Close the rear of a toy drone's tilting camera. Datum: the tilt axis, in the joint with the front half. Left and right are as seen from the front.

The front's rim is 32.6 mm wide and 32 mm high, with 3.5 mm corners. Two tabs inside its top and bottom walls reach 1.4 mm past the joint. On the axis a 13 mm flange fills the left wall and a 6 mm pivot the right one. The circuit board's rear face lies 0.2 mm ahead of the joint. Its screws, thread-forming, 1.7 × 6 mm with 3.2 mm heads, are at 11.2 mm left, 10.7 up, and 11.2 right, 10.7 down. A plug, 2.6 × 6.8 mm and upright, is pushed onto the board from behind, 10.5 mm left and 2 up. A microSD card, 11 × 1 mm, comes out at the bottom, just behind the board.

The camera tilts 45° nose down under a flat belly 16.7 mm above the axis. A bracket stands 14.5 mm behind the axis, from 8 mm up. 60,000 a year.

Tilting the nose down swings the back's upper edge up toward the belly. A square box would jam there, so above the axis the back is rounded to a 16.1 mm radius about it, which leaves 0.6 mm at every angle. It is 14 mm deep, short of the bracket.

It is an ABS moulding with 1 mm walls, drawn straight back from the joint. Two bosses reach in to the board and clamp it against the front half, so the same two screws hold both board and cover. Their heads sit in wells. The rim stops 0.1 mm short of the front, so that the screws load the board's seats and not the joint.

Half-round notches in the rim clear the flange and the pivot. A notch 12.4 mm wide lets the card out, and a deeper one, 8 mm wide, makes room for a fingernail. The plug passes through a 3.6 × 7.2 mm window, so the back can be threaded over a finished lead.

The part in FreeCAD (millimetres):

```python
"""Camera back."""

import math
import FreeCAD as App
import Part
from FreeCAD import Vector

WALL = 1.0
DRAFT = 1.0
SEAM_GAP = 0.1  # the back seats on its bosses, not on its rim
CLEAR = 2.1
HEAD_ROOM = 3.7
WELL = 5.6
FLOOR = 1.1
CAMERA_W = 32.6
CAMERA_H = 32
CAMERA_R = 3.5
CAMERA_BACK = 14
TRUNNION_D = 6
ROOT_D = 13
CAMERA_SCREWS, CAMERA_BOARD, CAMERA_BOARD_Y, CAMERA_LEAD = [(-11.2, 10.7), (11.2, -10.7)], (28, 27, 0.8), -1, (-10.5, -2, 90)
X, Z = Vector(1, 0, 0), Vector(0, 0, 1)
TO_BACK = App.Placement(Vector(), App.Rotation(X, -90))


def tan(degrees):
    return math.tan(math.radians(degrees))


def pos(x, y, z):
    return App.Placement(Vector(x, y, z), App.Rotation())


def placed(shape, place):
    return shape.transformed(place.toMatrix())


def post(d, root, tip, taper=DRAFT):
    """A drafted boss or core pin along z, d across at its tip."""
    height = abs(tip - root)
    way = math.copysign(1, tip - root)
    return Part.makeCone(d / 2 + height * tan(taper), d / 2, height, Vector(0, 0, root), Z * way)


def outline(length, width, corner, z):
    """A rectangle about the z axis, with round corners if corner is not 0."""
    x, y = length / 2 - corner, width / 2 - corner
    signs = [(1, 1), (-1, 1), (-1, -1), (1, -1)]
    centres = [Vector(i * x, j * y, z) for i, j in signs]
    if not corner:
        return Part.makePolygon(centres + centres[:1])
    arcs = [Part.makeCircle(corner, c, Z, 90 * n, 90 * n + 90) for n, c in enumerate(centres)]
    edges = []
    for arc, following in zip(arcs, arcs[1:] + arcs[:1]):
        edges += [arc, Part.makeLine(arc.Vertexes[-1].Point, following.Vertexes[0].Point)]
    return Part.Wire(edges)


def rib(length, width, root, tip, corner=0.0, taper=DRAFT, edge=0.0):
    """A drafted rib, pad or pocket along z, with the sizes of its tip; edge rounds the tip."""
    height = abs(tip - root)
    grow = height * tan(taper)
    feature = Part.makeLoft([
        outline(length + 2 * grow, width + 2 * grow, corner + grow if corner else 0, 0),
        outline(length, width, corner, height),
    ], True, True)
    if edge:
        feature = feature.makeFillet(edge, [e for e in feature.Edges if e.CenterOfMass.z > height - 0.01])
    return placed(feature, App.Placement(Vector(0, 0, root), App.Rotation(X, 180 if tip < root else 0)))


def screw_well(mouth, seat):
    """The hole that hides a screw's head, and the clearance hole through its floor."""
    way = math.copysign(1, seat - mouth)
    return post(HEAD_ROOM, mouth, seat, 0.7).fuse(post(CLEAR, seat, seat + way * FLOOR))


def camera_boss_places():
    return [pos(x, 0, z) * TO_BACK for x, z in CAMERA_SCREWS]


def camera_back_body(wall, start):
    """The cube's rear, rounded about the tilt axis so that it passes under the belly"""
    grow, top = CAMERA_BACK * tan(DRAFT), CAMERA_H / 2 - wall
    body = placed(
        rib(CAMERA_W - 2 * grow - 2 * wall, CAMERA_H - 2 * grow - 2 * wall, start, CAMERA_BACK - wall, CAMERA_R - grow - wall, edge=1.4 - wall),
        TO_BACK,
    )
    sweep = Part.makeCylinder(top + 0.1, 2 * CAMERA_W, Vector(-CAMERA_W, 0, 0), X)
    below = Part.makeBox(2 * CAMERA_W, 4 * top, 2 * top, Vector(-CAMERA_W, -2 * top, -2 * top))
    return body.common(sweep.fuse(below)).removeSplitter()


def camera_back_notches():
    """Round the two pivots, and a slot for a microSD card of 11 x 1 with room for a fingernail"""
    notches = []
    for side, d in ((-1, ROOT_D), (1, TRUNNION_D)):
        notches.append(Part.makeCylinder(d / 2 + 0.1, 3, Vector(side * CAMERA_W / 2 - 1.5, 0, 0), X))
    slot = pos(0, 0, -CAMERA_H / 2) * TO_BACK
    notches.append(placed(rib(12.4, 3, 0, 1.8, taper=3), slot))
    notches.append(placed(rib(8, 3, 0, 5, taper=3), slot))
    return notches[0].multiFuse(notches[1:])


def camera_back_holes():
    seat = CAMERA_BOARD_Y + CAMERA_BOARD[2]
    holes = [placed(screw_well(CAMERA_BACK + 1, seat + FLOOR), place) for place in camera_boss_places()]
    # the lead's plug passes
    lead = rib(3.6, 7.2, CAMERA_BACK + 1, CAMERA_BACK - WALL, 0.8, 3)
    holes.append(placed(lead, TO_BACK * pos(CAMERA_LEAD[0], CAMERA_LEAD[1], 0)))
    return holes[0].multiFuse(holes[1:])


boss = post(WELL - 0.1, CAMERA_BACK, CAMERA_BOARD_Y + CAMERA_BOARD[2], 0.7)
first, second = [placed(boss, place) for place in camera_boss_places()]
bosses = first.fuse(second).common(camera_back_body(WALL / 2, -1))

back = camera_back_body(0, SEAM_GAP)
back = back.cut(camera_back_body(WALL, -1))
back = back.fuse(bosses).removeSplitter()
back = back.cut(camera_back_notches()).cut(camera_back_holes())

result = back.removeSplitter()
Part.show(result)
```
